A wheel of a dog's wheelchair turns on this part, which also clamps the wheel's bearings to the leg. Measured from under its head, it passes a washer with a 6.4 mm bore (0 to 1.6 mm), the leg's tube (to 10.6 mm), a bush (to 15.6 mm), one bearing (to 20.6 mm), a spacer (to 29.6 mm), the second bearing (to 34.6 mm) and a collar. An M6 lock nut sits from 36.6 to 43.6 mm and is tightened to 4 Nm. The bearing bores measure 5.992 to 6.000 mm; their inner rings stand still, and should slip on by hand with no more than 0.02 mm of play. The wheel bends it with up to 3.0 Nm at the tube's outer face. Expect rain and road salt, and 20,000 pieces a year.

Stainless 304 stands the salt, and cold heading with a rolled thread suits 20,000 a year. A headed shank is too uneven for the bearings, so it is headed at 6.2 mm and ground centreless to 5.99 mm h6, or 5.982 to 5.990 mm. The play is then 0.002 to 0.018 mm.

The grinding wheel can't reach right up to the head. The first 1 mm stays at 6.2 mm, hidden inside the washer's 6.4 mm bore.

The shank is 45 mm long and ends 1.4 mm beyond the nut. Only the last 9.5 mm is threaded. The thread starts at 35.5 mm, 0.9 mm past the outer bearing and 1.1 mm before the nut, so both bearings sit on plain shank.

If the bolt carried the bending alone, 3.0 Nm on 21.1 mm³ would give 142 MPa. The hexagon head is 10 mm across flats and 4 mm high.

The part in FreeCAD (millimetres):

```python
"""Axle bolt."""

import math

import FreeCAD as App
import Part
from FreeCAD import Vector

M6 = 6
AXLE_D, AXLE_L, AXLE_THREAD, AXLE_KEY, AXLE_HEAD_H = M6 - 0.01, 45, 9.5, 10, 4  # ground to h6, a slip fit in both 696 bearings; its nut takes 4 Nm
AXLE_HEADED_D, RUN_OUT = 6.2, 1  # the shank stays as headed next to the head, inside the washer

head_r = AXLE_KEY / 2 / math.cos(math.pi / 6)  # for a 10 mm spanner
corners = [
    Vector(head_r * math.cos(i * math.pi / 3), head_r * math.sin(i * math.pi / 3), 0)
    for i in range(6)
]
head = Part.Face(Part.makePolygon(corners + corners[:1])).extrude(Vector(0, 0, AXLE_HEAD_H))
run_out = Part.makeCylinder(AXLE_HEADED_D / 2, RUN_OUT, Vector(0, 0, -RUN_OUT))
shank = Part.makeCylinder(AXLE_D / 2, AXLE_L, Vector(0, 0, -AXLE_L))
thread = Part.makeCylinder(
    M6 / 2,
    AXLE_THREAD,  # a standard bolt's thread would reach under the outer bearing
    Vector(0, 0, -AXLE_L),
)

result = head.fuse(run_out).fuse(shank).fuse(thread).removeSplitter()
Part.show(result)
```
